Needed: a closure for the open back of a sheet-metal module cage, 200,000 a year. It must stay in place by itself until it is permanently fixed, and earth the back of the cage to the board.

Datum: x from the centreline, y from the cage's mouth, z from its underside, in mm.

- Side walls: outer faces x ±9.575, inner faces x ±9.325, ending at y 70.
- A tab on each wall runs on to y 71.2, between z 1.5 and 3.5.
- A barb on each wall stands 0.35 out at z 2.8, 1.1 high. It slopes up from y 68.3 to a free edge at y 67.05, facing the mouth.
- Roof: underside z 9.05, ending at y 70.5.
- Connector inside: ends at y 69.8.
- Board: face at z -0.4, at least 1.57 thick; plated 1.05 holes go where the cover needs them. No soldering.
- The next port's space begins at x ±12.

The cover slides on from behind, so its lip and flaps point forward. It is one stamping of half-hard stainless 304, 0.25 mm thick, with the lip and two flaps folded in a progressive die.

The plate's inner face is at y 70.25, 0.45 behind the connector. The top lip tucks under the roof with a 1.5 mm flat for spot welds. The side flaps run outside the walls. Each has a tongue with a 1.6 x 1.4 window that rides up the barb and drops over it; the barb's free edge then stops the cover from backing off before welding.

Slots 2.3 high at the corners pass the wall tabs with 0.15 mm play above and below.

Two pins in the plane of the plate earth it. Their eyes are 1.2 mm wide and yield in the 1.05 holes, and their shoulders rest on the board at z -0.4.

CAD program (CadQuery, mm):

```python
"""Rear cover."""

import math

import cadquery as cq

T = 0.25  # sheet and inner bend radius of cage and rear cover
BORE_W = 18.65
BORE_H = 8.8
WIDTH, HEIGHT, LENGTH = BORE_W + 2 * T, BORE_H + 2 * T, 70.5
WALL_X, WALL_LO, WALL_HI, WALL_END = BORE_W / 2 + T / 2, 2 * T, HEIGHT - 2 * T, LENGTH - 2 * T
ROOF_W = BORE_W - 2 * T
PIN_W, PIN_ARC, PIN_WEB, PIN_EYE, SHOULDER_W, STANDOFF = 1.2, 1.8, 0.31, 0.75, 1.9, 0.4
COVER_FLAP_Y, COVER_FLAP_TOP, LUG_Y, LUG_Z, LUG_H, LUG_R = 69.2, WALL_HI - T, 66.3, 2.8, 3, 0.4
CATCH_Y, CATCH_LONG, CATCH_H = 67, 1.6, 1.4
COVER_LIP = 1.5  # laps under the roof
TAB_Z = 2.5
TAB_H = 2
TAB_PLAY = 0.15
COVER_PINS = (-5, 2.2)
DIAG = math.sqrt(0.5)


def lens(radius):
    """A pointed oval about the middle of a pin's eye."""
    offset = PIN_ARC - PIN_W / 2
    w, h = radius - offset, math.sqrt(radius**2 - offset**2)
    return (
        cq.Workplane("XZ", origin=(0, LENGTH, -STANDOFF - PIN_EYE))
        .moveTo(0, -h)
        .threePointArc((w, 0), (0, h))
        .threePointArc((-w, 0), (0, -h))
        .close()
        .extrude(T)
        .edges("|Y")
        .fillet(0.16)
    )


def pin():
    """An eye-of-needle pin with its shoulder."""
    return (
        cq.Workplane("XZ", origin=(0, LENGTH, 0))
        .moveTo(0, (WALL_LO - STANDOFF) / 2)
        .rect(SHOULDER_W, WALL_LO + STANDOFF)
        .extrude(T)
        .union(lens(PIN_ARC))
        .cut(lens(PIN_ARC - PIN_WEB))
    )


def cover_plate():
    """The rear cover's flat between its bends, in x and z."""
    plate = (
        cq.Workplane("XZ", origin=(0, LENGTH, 0))
        .moveTo(0, COVER_FLAP_TOP / 2)
        .rect(BORE_W, COVER_FLAP_TOP)
        .extrude(T)
        .pushPoints([(-BORE_W / 2, TAB_Z), (BORE_W / 2, TAB_Z)])
        .rect(2 * TAB_PLAY, TAB_H + 2 * TAB_PLAY)
        .cutBlind(T)
    )
    for x in COVER_PINS:
        plate = plate.union(pin().translate((x, 0, 0)))
    return plate


def cover_flap():
    """A side flap of the rear cover, in y and z."""
    lug_lo, lug_hi = LUG_Z - LUG_H / 2, LUG_Z + LUG_H / 2
    catch = (
        cq.Workplane("YZ", origin=(WIDTH / 2, 0, 0))
        .moveTo(CATCH_Y + CATCH_LONG / 2, LUG_Z)
        .rect(CATCH_LONG, CATCH_H)
        .extrude(T)
        .edges("|X")
        .fillet(0.1)
    )
    return (
        cq.Workplane("YZ", origin=(WIDTH / 2, 0, 0))
        .polyline([
            (COVER_FLAP_Y, 0),
            (WALL_END, 0),
            (WALL_END, COVER_FLAP_TOP),
            (COVER_FLAP_Y, COVER_FLAP_TOP),
            (COVER_FLAP_Y, lug_hi),
            (LUG_Y, lug_hi),
            (LUG_Y, lug_lo),
            (COVER_FLAP_Y, lug_lo),
        ])
        .close()
        .extrude(T)
        .edges("|X and <Y")
        .fillet(LUG_R)
        .edges("|X")
        .edges(cq.selectors.BoxSelector(
            (0, COVER_FLAP_Y - 0.01, -1), (WIDTH, COVER_FLAP_Y + 0.01, HEIGHT)
        ))
        .fillet(0.2)
        .cut(catch)
    )


# corner, slotted for the wall's tab
corner = (
    cq.Workplane("XY", origin=(BORE_W / 2, WALL_END, 0))
    .moveTo(0, 2 * T)
    .threePointArc((2 * T * DIAG, 2 * T * DIAG), (2 * T, 0))
    .lineTo(T, 0)
    .threePointArc((T * DIAG, T * DIAG), (0, T))
    .close()
    .extrude(COVER_FLAP_TOP)
    .cut(cq.Workplane("XY").box(1, 2, TAB_H + 2 * TAB_PLAY).translate((WALL_X, LENGTH, TAB_Z)))
)
side = corner.union(cover_flap())

# lip
lip = (
    cq.Workplane("YZ", origin=(0, WALL_END, COVER_FLAP_TOP))
    .moveTo(2 * T, 0)
    .threePointArc((2 * T * DIAG, 2 * T * DIAG), (0, 2 * T))
    .lineTo(-COVER_LIP, 2 * T)
    .lineTo(-COVER_LIP, T)
    .lineTo(0, T)
    .threePointArc((T * DIAG, T * DIAG), (T, 0))
    .close()
    .extrude(ROOF_W / 2, both=True)
)

result = cover_plate().union(side).union(side.mirror("YZ")).union(lip)
```
